The moving core of a pull solenoid; it lifts a claw's hub by up to 42 mm. The datum is the hub's top face.

- Guide: a brass sleeve, 14.2 mm bore.
- Hub: a 9 mm centring hole, 3 mm deep. An M5 screw comes up from below and reaches 8.4 mm into the plunger.
- On the hub lies a disc, 1.5 mm thick with a 9.3 mm hole. It must be able to rise 0.5 mm and no more.
- Above the disc come a spring, 13 mm inside, and a washer with an 11.8 mm hole. The spring pushes the washer up against a stop at 14.5 mm.
- With the claw shut, the top lands on a rubber stop, Ø8.5, at 97.5 mm. Round the rubber, the fixed pole has a hollow cone at 20° to the axis.
- Pull: about 40 N. It must fall by its own weight.
- 3,000 a year, hundreds of strokes a day.

The core must carry flux and slide for years, so it is free-cutting steel bar, turned at both ends, ground without centres to Ø13.9 and chromed. That leaves 0.3 mm of play in the sleeve. At roughly 106 g it weighs 1 N; a test must show that this always overcomes the friction.

The top is a cone at the pole's 20°, narrowing over 7.4 mm to the rubber's 8.5 mm. The matching cones spread the pull over the long stroke.

The lower end steps down to suit what it carries:

- a Ø8.95 pilot, 5 mm long: 3 mm in the hub, 1.5 for the disc and 0.5 for its lift;
- a Ø11.5 neck above it, whose step stops the disc and which passes inside spring and washer;
- the full diameter from 14.5 mm up, whose shoulder stops the washer.

The M5 thread is 12 mm deep, so the screw clamps the hub before it runs out of thread. The whole core is 100.5 mm long.

CAD program (build123d, mm):

```python
"""Plunger. Its lower end is at z = 0, which is 3 mm below the hub's top face."""

import math
from build123d import *

BARREL_EDGE = 0.6
PILOT_D, PILOT_FIT = 9, 0.05
HUB_PILOT_H = 3
BOLT_M = 5
BOLT_CORE = 4.2
DISC_T = 1.5
DISC_LIFT = 0.5
PLUNGER_D, NECK_D, NECK_L = 13.9, 11.5, 17.5
PLUNGER_L, CONE_ANGLE, CONE_TIP_D, PLUNGER_TAP, PLUNGER_DRILL = 100.5, 20, 8.5, 12, 15
POLE_MOUTH_D = 12.8
POCKET_D = 10
PILOT_L = HUB_PILOT_H + DISC_T + DISC_LIFT
CONE_L, CONE_ENTRY, POLE_CONE_L = [(wide - narrow) / 2 / math.tan(math.radians(CONE_ANGLE))
                                   for wide, narrow in ((PLUNGER_D, CONE_TIP_D), (POLE_MOUTH_D, CONE_TIP_D), (POLE_MOUTH_D, POCKET_D))]


def half_section(points):
    """The outline of a round piece, from (radius, height) corners."""
    with BuildSketch(Plane.XZ) as section:
        with BuildLine():
            Polyline(*points, close=True)
        make_face()
    return section.sketch


def drill_point(d):
    """Height of a 118 degree point."""
    return d / 2 / math.tan(math.radians(59))


def blind_thread(m, core, tapped, drilled):
    """The room of a blind tapped hole that runs from z = 0 down."""
    with BuildPart() as room:
        revolve(half_section([(0, 0), (m / 2, 0), (m / 2, -tapped), (core / 2, -tapped), (core / 2, -drilled), (0, -drilled - drill_point(core))]), Axis.Z)
    return room.part


body, neck, pilot = PLUNGER_D / 2, NECK_D / 2, (PILOT_D - PILOT_FIT) / 2
with BuildPart() as plunger:
    revolve(half_section([(0, 0), (pilot - BARREL_EDGE, 0), (pilot, BARREL_EDGE), (pilot, PILOT_L), (neck, PILOT_L), (neck, NECK_L), (body, NECK_L),
                          (body, PLUNGER_L - CONE_L), (CONE_TIP_D / 2, PLUNGER_L), (0, PLUNGER_L)]), Axis.Z)
    add(blind_thread(BOLT_M, BOLT_CORE, PLUNGER_TAP, PLUNGER_DRILL), rotation=(180, 0, 0), mode=Mode.SUBTRACT)

result = plunger.part
```
